Design the upright that carries the vertical belt drive on a measuring machine's carriage. Coordinates are in mm from the beam's centre: y rearward, z up.

- Below: a deck at z 179. In front: a plate face at y −124, with M8 screws at z 192, 238 and 262.
- On top: a head plate at z 1525, M8 at y −112 and −82.
- Behind: a 70 × 12 stiffening bar at y −15, seven M6 from z 460 to 1360, 10 mm from the left face.
- Left face: M8 at y −35, z 1437 and 1507; M8 at y −74 and −96, z 214; M6 at y −72.5 and −97.5, z 281.
- Right face: M4 at y −70, z 372, 428, 732 and 788; M3 at y −40 and −100, z 515 and 605.

Two belt runs pull 500 N each, 64 mm off the left face. Another belt crosses at y −51 to −9, z 186 to 212. Eight a year.

One flat plate can take every neighbour on its faces and edges, so the mast is laser-cut from 20 mm 6061 aluminium, with 1 mm to spare on the edges that meet neighbours. Those edges are milled square, as a front edge 0.2 mm out over the 20 mm would swing the rear edge 1 mm sideways. Then the plate is drilled and tapped. At eight a year this needs no fixture.

The thickness comes from the M8 threads in its edges: 20 mm leaves 6 mm of metal on each side. The plate is 1,346 mm high and 109 mm wide.

The belt pulls 1,000 N at 74 mm from the plate's mid-plane, a moment of 74 N m. Alone, the plate would bow about 2.9 mm over 1,245 mm. With the stiffening bar screwed to its rear edge the section is eleven times as stiff, and the bow falls to about 0.5 mm, as the bar stops short of both pulleys.

The foot is only 64 mm wide up to z 270, which clears the crossing belt by 9 mm. A slope with 20 mm radii leads to the full width. The face holes go right through, which makes tapping simple.

The part in build123d (millimetres):

```python
"""Mast."""

import math
from typing import NamedTuple
from build123d import *

GAP, PLATE = 24, 20  # beam to the carriage's plates, and their thickness
BRIDGE_Y = 3165
BEAM_Z = 1500
BEAM_W = 200
BEAM_H = 270
CARRIAGE_X = 1010
BOX_Y, BOX_Z = BEAM_W / 2 + GAP, BEAM_H / 2 + GAP  # inner faces of the box round the beam
MAST_X = 18
MAST_BACK = -15
HEAD_Z = 1525
HEAD_T = 15
RIB_T = 12
RIB_Z = (440, 1380)
SPACER_H = 80
SPACER_Y = (34, 66)
DRIVE_T = 25
DRIVE_TOP = SPACER_H + DRIVE_T
IDLER_H = 47
IDLER_X = (-50, 14)
JACK_X = (10, 30)
JACK_H = 24
Z_DRIVE_AT = (-85, 1492)
Z_CENTRES = 1245
BOARD_HOLES = (90, 60)
BEAM = Pos(0, BRIDGE_Y, BEAM_Z)
CARRIAGE = BEAM * Pos(CARRIAGE_X, 0, 0)
X, Y, Z = Vector(1, 0, 0), Vector(0, 1, 0), Vector(0, 0, 1)
HERE = [Location()]
CUT = Mode.SUBTRACT
PITCH = {3: 0.5, 4: 0.7, 5: 0.8, 6: 1, 8: 1.25, 10: 1.5, 12: 1.75, 16: 2, 20: 2.5}
WASHER = {5: (5.3, 10, 1), 8: (8.4, 16, 1.6), 12: (13, 24, 2.5)}  # ISO 7089: bore, outside, thickness


def tan(angle):
    return math.tan(math.radians(angle))


def across(width, middle=0):
    return middle - width / 2, middle + width / 2


def spaced(first, last, count):
    return [first + (last - first) * k / (count - 1) for k in range(count)]


def frame(origin, z, x=None):
    """A place with its z axis along z."""
    return Plane(origin, x if x is not None else Y if abs(Vector(z).X) > 0.9 else X, z).location


def facing(way, points):
    return [frame(point, way) for point in points]


def rod(d, z0, z1, places=HERE, mode=Mode.ADD):
    with Locations(*[place * Pos(0, 0, (z0 + z1) / 2) for place in places]):
        Cylinder(d / 2, abs(z1 - z0), mode=mode)


def bore(d, z0, z1, places=HERE):
    rod(d, z0, z1, places, CUT)


def drilled(d, depth, places):
    """Blind holes down from each place, ending in the drill's point."""
    bore(d, -depth, 0, places)
    with Locations(*[place * Pos(0, 0, -depth) * Rot(180, 0, 0) for place in places]):
        Cone(d / 2, 0, d / 2 / tan(70), align=(Align.CENTER, Align.CENTER, Align.MIN), mode=CUT)


def outline(points, plane=Plane.XY):
    """A sketch through points; a third number rounds that corner."""
    with BuildSketch(plane) as sketch:
        Polygon(*[point[:2] for point in points], align=None)
        for u, v, radius in (point for point in points if len(point) == 3):
            fillet(sketch.vertices().sort_by_distance((u, v, 0))[0], radius)
    return sketch.sketch


def prism(points, start, end, plane=Plane.XY, mode=Mode.ADD):
    """An outline extruded from start to end along the axis that its plane leaves free."""
    way = Vector(*map(abs, plane.z_dir))
    extrude(outline(points, Plane(way * start, plane.x_dir, plane.z_dir)), end - start, dir=way, mode=mode)


class Screws(NamedTuple):
    """Like screws: each place is the face under a head, and grip is what lies between it and the thread."""

    d: int
    length: float
    grip: float
    places: list
    kind: str = "Screw"
    sunk: float = 0
    washer: float = 0

    def at(self, *frames):
        return self._replace(places=[where * place for where in frames for place in self.places])

    def inside(self, where):
        return self.at(where.inverse())

    def reach(self):
        return self.length + math.ceil(2 * PITCH[self.d])


def sunk_screws(d, length, thickness, way, points, depth=None):
    """Cap screws in counterbores; the points lie on the outer face."""
    depth = depth or d + 1
    return Screws(d, length, thickness - depth, facing(way, [Vector(point) - way * depth for point in points]), sunk=depth)


def washer_screws(d, length, thickness, way, points, depth=0):
    """Cap screws on washers, which lie that deep under the outer face."""
    t = WASHER[d][2]
    return Screws(d, length, thickness - depth + t, facing(way, [Vector(point) + way * (t - depth) for point in points]), sunk=depth, washer=t)


def tap(*sets, through=None):
    """Tapped holes: through a wall of that thickness, or blind with the core drilled deeper."""
    for s in sets:
        bore(s.d, -s.grip - through if through else -s.reach(), -s.grip, s.places)
        if not through:
            drilled(round(s.d - PITCH[s.d] + 0.01, 1), math.ceil(2 * PITCH[s.d]), [place * Pos(0, 0, -s.reach()) for place in s.places])


Z_DRIVE = CARRIAGE * frame((MAST_X, *Z_DRIVE_AT), -X, Z)
SPACER_SCREWS = sunk_screws(8, 110, DRIVE_TOP, Z, [(x, sum(SPACER_Y) / 2, DRIVE_TOP) for x in (-55, 15)])
IDLER_BLOCK_SCREWS = washer_screws(8, 60, IDLER_H, Z, [(-33, y, IDLER_H) for y in (-11, 11)])
IDLER_JACK = Pos(IDLER_X[1], 0, 0)
JACK_BLOCK_SCREWS = sunk_screws(6, 30, JACK_H, Z, [(sum(JACK_X) / 2, y, JACK_H) for y in (-12.5, 12.5)])
MANIFOLD_SCREWS = Screws(4, 30, 20, facing(Z, [(x, 0, 20) for x in (-28, 28)]))
MAIN_Y = -BOX_Y - PLATE
DECK_Z = BOX_Z + PLATE
MAST_SCREWS = sunk_screws(8, 30, PLATE, -Y, [(MAST_X + PLATE / 2, MAIN_Y, z) for z in (192, 238, 262)])
RIB_SCREWS = Screws(6, 25, RIB_T, facing(Y, [(MAST_X + PLATE / 2, MAST_BACK + RIB_T, z) for z in spaced(RIB_Z[0] + 20, RIB_Z[1] - 20, 7)]))
HEAD_MAST_SCREWS = Screws(8, 35, HEAD_T, facing(Z, [(MAST_X + PLATE / 2, y, HEAD_Z + HEAD_T) for y in (-112, -82)]))
MAST_BOARD, MAST_MANIFOLD, MAST_REGULATOR = (frame((MAST_X + PLATE, -70, z), X, Z) for z in (560, 400, 760))
BOARD_POSTS = Screws(3, 6, 0, facing(Z, [(x, y, 0) for x in across(BOARD_HOLES[0]) for y in across(BOARD_HOLES[1])]))


def belt_drive_screws(drive, centres):
    idler = drive * Pos(-centres, 0, 0)
    return [SPACER_SCREWS.at(drive), IDLER_BLOCK_SCREWS.at(idler), JACK_BLOCK_SCREWS.at(idler * IDLER_JACK)]


foot = -60
with BuildPart() as part:  # carries the Z drive and the head plate
    prism([(-BOX_Y, DECK_Z), (foot, DECK_Z), (foot, 270, 20), (MAST_BACK, 320, 20), (MAST_BACK, HEAD_Z), (-BOX_Y, HEAD_Z)], MAST_X,
            MAST_X + PLATE, Plane.YZ)
    tap(MAST_SCREWS, HEAD_MAST_SCREWS, RIB_SCREWS)
    tap(*[s.inside(CARRIAGE) for s in belt_drive_screws(Z_DRIVE, Z_CENTRES)], MANIFOLD_SCREWS.at(MAST_MANIFOLD, MAST_REGULATOR),
            BOARD_POSTS.at(MAST_BOARD), through=PLATE)

result = part.part
```
